Current leaves each end of a fuel cell stack through one of these: 54 A, gathered from the whole face of the last cell and handed to an upright copper bar at the side.

Datum: centre of the stack, on the insulator's face, with z toward the cells. The cells measure 216 x 68 mm. O-rings of 10.1 mm outside diameter stand at (±101, 0), and 4 mm guide rods at (±101, 23). The bar's inner face stands at x = 111 and is centred on y = 16; it is 14 mm wide and is joined to your part for good, on the bench. Nothing may stand out past the bar. Keep 2 mm of air to the edges of the cells, which end at x = 108.

Clamping is 0.8 MPa over the face; the surroundings are warm and damp, and contact resistance must stay low for years. We build eighty a year.

The part is a sheet with the cell's outline and one tab. Copper 0.5 mm thick is enough: along the plate, 54 A through 68 x 0.5 mm drops only about 3 mV, as the current builds up gradually. The tab is 14 mm wide, or 7 mm², and so short, about 3 mm from the plate's edge to the solder, that it drops only about 0.4 mV.

The tab is bent up toward the cells, so it lies flat behind the bar and nothing stands out sideways. It is 12 mm high, and the bend takes the first 1 mm, which leaves a lap joint of about 11 x 14 mm. Its outer face stops 0.05 mm short of the bar, the gap that solder fills best. Its inner face is then 2.4 mm from the cells.

Holes of 10.6 mm clear the O-rings, and 4.2 mm clears the guide rods. Blank and holes are laser-cut, followed by one bend. Bare copper would tarnish under the contact, so the piece is gilded.

The model, in build123d:

```python
"""Collector."""

from build123d import *

def both_sides(*spots):
    return [(side * x, y) for side in (1, -1) for x, y in spots]


CELL_L = 216
CELL_W = 68
FOIL_T = 0.5
CREEPAGE = 2
PORT_X, PORT_D, GUIDES, GUIDE_D = 101, 6, both_sides((101, 23)), 4
END_L = CELL_L + 2 * CREEPAGE
PORT_RING_SEAT = 10.6
TAB_Y, TAB_W, TAB_L, SOLDER = 16, 14, 12, 0.05  # each collector's tab is turned toward the cells, and lap-soldered behind its bar
SIDE_GAP = 1
GUIDE_HOLE = GUIDE_D + 0.2


def cell_outline(port=PORT_D, size=(CELL_L, CELL_W)):
    """Every layer of the stack: two hydrogen ports and two holes for the guide rods."""
    with BuildSketch() as sketch:
        Rectangle(*size)
        with Locations(both_sides((PORT_X, 0))):
            Circle(port / 2, mode=Mode.SUBTRACT)
        with Locations(GUIDES):
            Circle(GUIDE_HOLE / 2, mode=Mode.SUBTRACT)
    return sketch.sketch


STACK_SIDE = END_L / 2 + SIDE_GAP  # the bars' inner faces
TAB_X = STACK_SIDE - SOLDER  # the tab's outer face

with BuildPart() as part:
    extrude(cell_outline(PORT_RING_SEAT), FOIL_T)
    with BuildSketch(Plane.XZ.offset(-TAB_Y)) as tab:
        Polygon((CELL_L / 2, 0), (TAB_X, 0), (TAB_X, TAB_L), (TAB_X - FOIL_T, TAB_L), (TAB_X - FOIL_T, FOIL_T), (CELL_L / 2, FOIL_T), align=None)
        fillet(tab.vertices().sort_by_distance((TAB_X, 0))[0], 2 * FOIL_T)
        fillet(tab.vertices().sort_by_distance((TAB_X - FOIL_T, FOIL_T))[0], FOIL_T)
    extrude(amount=TAB_W / 2, both=True)

result = part.part
```
